In a tracked robot foot, each wheel turns on a fixed 8 mm axle between the foot's wall and an outer plate. This part keeps the wheel's outer bearing at its distance from that plate while a nut clamps the whole stack.
- Bearing: 608, 8 x 22 x 7; inner ring about 12.5 outside. Only this ring may be touched.
- Plate: inner face 9 mm from the bearing's face. At three axles of a foot it has a round hole; at the fourth, a slot 8.3 mm wide and 25 mm long, along which the axle is shifted to tension the track.
- At that fourth axle, the first 6 mm from the bearing lie in a recess 28 mm wide in the turning wheel.
- Dust and floor-cleaning damp; one kind for all axles; 160 a year.

The two ends ask for opposite things. At the bearing the spacer must stay inside the inner ring, or it would rub on the seal and the outer ring. At the plate it must bridge an 8.3 mm slot with enough metal on both sides for the nut's clamping force.

So it is stepped: a nose 11 mm in diameter and 1 mm long, then a body of 16 mm. The body leaves about 3.5 mm of bearing width on each side of the slot, and 6 mm of air in the wheel's recess. The total length is 9 mm, and the 8.1 mm bore slides on the axle.

I turn and bore it from bar in free-cutting steel, nose first, which suits 160 small rings a year. Edges are broken by 0.3 mm so that no burr tilts the bearing. Zinc plating keeps off rust from damp floors.

The part in CadQuery (millimetres):

```python
"""Axle spacer."""

import cadquery as cq

BOX_HALF = 92
TRACK_Y = 123
ROLLER_WIDTH = 44
TRACK_PLATE_Y = 154

AXLE_SEAT, AXLE_LENGTH = TRACK_Y - ROLLER_WIDTH / 2 - BOX_HALF, TRACK_PLATE_Y - BOX_HALF
SPACER_LENGTH, SPACER_D, SPACER_NOSE = AXLE_LENGTH - AXLE_SEAT - ROLLER_WIDTH, 16, 1
BORE, NOSE_D, EDGE = 8.1, 11, 0.3

result = (
    cq.Workplane("XY")
    .circle(NOSE_D / 2)
    .extrude(SPACER_NOSE)
    .faces(">Z")
    .workplane()
    .circle(SPACER_D / 2)
    .extrude(SPACER_LENGTH - SPACER_NOSE)
    # broken edges outside, then the bore and its own
    .edges("%CIRCLE")
    .edges(cq.selectors.RadiusNthSelector(-1))
    .chamfer(EDGE)
    .faces("<Z")
    .edges()
    .chamfer(EDGE)
    .faces(">Z")
    .workplane()
    .hole(BORE)
    .edges("%CIRCLE")
    .edges(cq.selectors.RadiusNthSelector(0))
    .chamfer(EDGE)
)
```
